This part holds the motor of a robot's wrist joint and joins it to the reducer. Datum: motor axis; Z 0 is the joint housing's seat, +Z away from the reducer.

- Joint housing: 56 mm bore, Z −5 to 0; 70 mm inside behind it. On a 64 mm circle: eight M3 screws from the reducer, first at 22.5°; M2 screws at 0° and 120°; a 2 mm dowel at 180°, reaching Z 4.
- Reducer leaves 34 mm diameter below Z −5.
- Bearing 20 × 27 × 4, Z −5 to −1. Its retaining disc, 40.6 × 1.5 mm, has three M2 screws from −Z on a 36.6 mm circle.
- Shaft seal, 28 mm outside, Z −10.2 to −6.2.
- Stator 50 × 8 mm from Z 5; windings 4 mm longer each way, 46.8 mm across.
- Rear plate: 50 mm spigot, seat at Z 21.5, four M2 screws on a 54 mm circle at 30°, 100°, 200°, 280°.
- Reducer torque 36 N m peak; 1,800 a year.

Everything here shares one axis, and the air gap of the motor depends on it. So the part is turned from 6061-T6, which also leads the stator's heat away. Bearing seat and stator bore open toward the same end, and one chucking can cut both.

The flange, 69 mm across and 6 mm thick, takes the reducer's eight screws in threads of two diameters. Each carries 36,000 / (32 × 8) = 141 N at peak. The dowel's hole is blind and 4 mm deep, so the dowel can't wander out toward the electronics.

In front, a 3 mm spigot centres the part in the joint housing, and a 32 mm nose carries the seal inside the reducer. The bearing stands 0.25 mm above its recess, so the disc clamps it firmly.

The stator rests on a step at Z 5. Round it the wall is only 2.5 mm. It grows to 58.4 mm outside over the last 9 mm, where the four M2 threads need metal.

The model, in FreeCAD:

```python
"""Small motor housing. The origin is the whole joint's: the brief's Z 0, the joint housing's seat, lies at z = -15 here; +Z is the same."""

import FreeCAD as App
import Part
from FreeCAD import Vector
from math import cos, radians, sin

PITCH = {2: 0.4, 3: 0.5, 4: 0.7, 5: 0.8, 6: 1}
CLEAR = {2: 2.4, 3: 3.4, 4: 4.5, 8: 9}
PILOT = 0.005
SLIP = 0.02
RETAIN = 0.012
LEAD = 0.5  # lead-in chamfer
TRUNK_ANGLE = 0
BRAKE_ANGLE = 120
PLATE_ANGLES = (30, 100, 200, 280)  # uneven, so that the plates go on one way only
MOTOR_DOWEL_ANGLE = 180
WAIST_WALL = 2.5
SEAL_W = 4
SEAL_WALL = 1.2
BEARING_SINK = 1
NIP = 0.25


class JointSize:
    """A joint's sizes. Its frame: z from the output to the cap, x along the side branch, origin where the two meet."""


def joint_size(j):
    """The given sizes, and the stations along the axis that follow from them."""
    j.ledge = j.front + j.gear_l
    j.ledge_back = j.ledge + j.ledge_t
    j.motor_dowel = j.ledge_back - j.floor_t + 1  # its end in the bulkhead
    j.stack = j.ledge_back + j.overhang + j.coil_gap
    j.coil_end = j.stack + j.stack_l + j.overhang
    j.rim = j.coil_end + j.lead_room  # open end of the motor housing
    j.waist, j.waist_r = j.rim - 4.5 * j.cam_m, j.stator_r + WAIST_WALL  # it is thin under its rim's threads
    j.retainer = j.ledge_back - BEARING_SINK
    j.retainer_r, j.front_bearing = j.retainer_pcr + j.cam_m, j.retainer - j.bearing_w
    j.seal = j.front_bearing - SEAL_WALL - SEAL_W
    return j


class Small(JointSize):
    front = -43
    ledge_t, ledge_r = 5, 28  # housing
    dowel = (2, 6)  # output flange
    m, retainer_pcr = 3, 18.3
    gear_l, gear_pcr, gear_screws = 23, 32, 8  # reducer
    cam_m = 2
    stator_r, stack_l, overhang, bare_rim, coil_gap, lead_room = 25, 8, 4, 1.6, 1, 4.5  # motor
    can_r, can_flange_r, can_flange_t, can_pcr = 29.2, 34.5, 6, 32
    floor_t, nose_r, plate_pcr = 3, 16, 27
    bearing_r, bearing_w, shoulder_r, seal_r = 13.5, 4, 12.5, 14


SMALL = joint_size(Small())


def polar(r, angle, z=0):
    return Vector(r * cos(radians(angle)), r * sin(radians(angle)), z)


def spaced(count, start=0):
    return [start + 360 * k / count for k in range(count)]


def on_circle(r, angles, z, down=False):
    """Places on a bolt circle; their z axes point out of the work."""
    return [App.Placement(polar(r, a, z), App.Rotation(Vector(1, 0, 0), 180 * down)) for a in angles]


def corners(profile):
    """A half section's corners (r, z); a third number chamfers that corner."""
    out = []
    for before, here, after in zip([profile[-1], *profile], profile, [*profile[1:], profile[0]]):
        at = Vector(here[0], 0, here[1])
        if len(here) > 2:
            for other in (before, after):
                out.append(at + (Vector(other[0], 0, other[1]) - at).normalize() * here[2])
        else:
            out.append(at)
    return out


def half_section(profile):
    points = corners(profile)
    return Part.Face(Part.makePolygon(points + points[:1]))


class Holes:
    """Like holes: drilled d across and deep; tapped M tap over the length thread."""

    def __init__(self, at, d, deep, tap=0, thread=0):
        self.at, self.d, self.deep = at, d, deep
        self.tap, self.thread = tap, thread


def tapped(at, m, thread, through=False):
    pitch = PITCH[m]
    return Holes(at, m - pitch, thread if through else thread + 3 * pitch, m, thread)


def drill(piece, *patterns):
    """Cuts hole patterns into the piece."""
    for holes in patterns:
        for d, deep in ((holes.d, holes.deep * (holes.deep > holes.thread)), (holes.tap, holes.thread)):
            if d and deep:
                piece = piece.cut([
                    Part.makeCylinder(d / 2, deep, at.Base, at.Rotation.multVec(Vector(0, 0, -1)))
                    for at in holes.at])
    return piece


def turned(profile, *patterns):
    """A revolved piece with its holes."""
    piece = half_section(profile).revolve(Vector(0, 0, 0), Vector(0, 0, 1), 360)
    return drill(piece, *patterns)


def gear_screw_places(j, z):
    return on_circle(j.gear_pcr, spaced(j.gear_screws, 180 / j.gear_screws), z, down=True)


def motor_screw_places(j, z, down=True):
    """Two screws hold the motor while the reducer is off; the driver reaches them from +Z, through notches in the brake plate behind the motor."""
    return on_circle(j.can_pcr, (TRUNK_ANGLE, BRAKE_ANGLE), z, down)


def motor_dowel_places(j, z, down=True):
    return on_circle(j.can_pcr, [MOTOR_DOWEL_ANGLE], z, down)


def motor_housing_profile(j):
    floor, spigot = j.ledge_back - j.floor_t, j.ledge_r - PILOT
    bearing, back = j.front_bearing, j.ledge_back + j.can_flange_t
    coil, recess = j.stator_r - j.bare_rim + 1, j.retainer_r + 0.3
    return [(j.seal_r, j.seal, 0.3), (j.nose_r, j.seal, LEAD), (j.nose_r, floor), (spigot, floor, LEAD), (spigot, j.ledge_back),
            (j.can_flange_r, j.ledge_back), (j.can_flange_r, back), (j.waist_r, back), (j.waist_r, j.waist), (j.can_r, j.waist),
            (j.can_r, j.rim), (j.stator_r + SLIP, j.rim, 0.3),
            (j.stator_r + SLIP, j.stack), (coil, j.stack), (coil, j.ledge_back),
            (recess, j.ledge_back), (recess, j.retainer - NIP), (j.bearing_r + RETAIN, j.retainer - NIP, 0.3),
            (j.bearing_r + RETAIN, bearing), (j.shoulder_r, bearing), (j.shoulder_r, j.seal + SEAL_W), (j.seal_r, j.seal + SEAL_W)]


def plate_screw_places(j, z):
    return on_circle(j.plate_pcr, PLATE_ANGLES, z)


def retainer_screw_places(j, z):
    return on_circle(j.retainer_pcr, spaced(3), z, down=True)


def motor_housing_holes(j):
    return [Holes(retainer_screw_places(j, j.ledge_back - j.floor_t), CLEAR[j.cam_m], j.floor_t),
            tapped(gear_screw_places(j, j.ledge_back), j.m, j.can_flange_t, through=True),
            Holes(motor_screw_places(j, j.ledge_back), CLEAR[j.cam_m], j.can_flange_t),
            Holes(motor_dowel_places(j, j.ledge_back), j.dowel[0], j.motor_dowel + j.dowel[1] - j.ledge_back),  # blind: it shuts the dowel in
            tapped(plate_screw_places(j, j.rim), j.cam_m, 3 * j.cam_m + 0.5)]


j = SMALL

result = turned(motor_housing_profile(j), *motor_housing_holes(j))
Part.show(result)
```
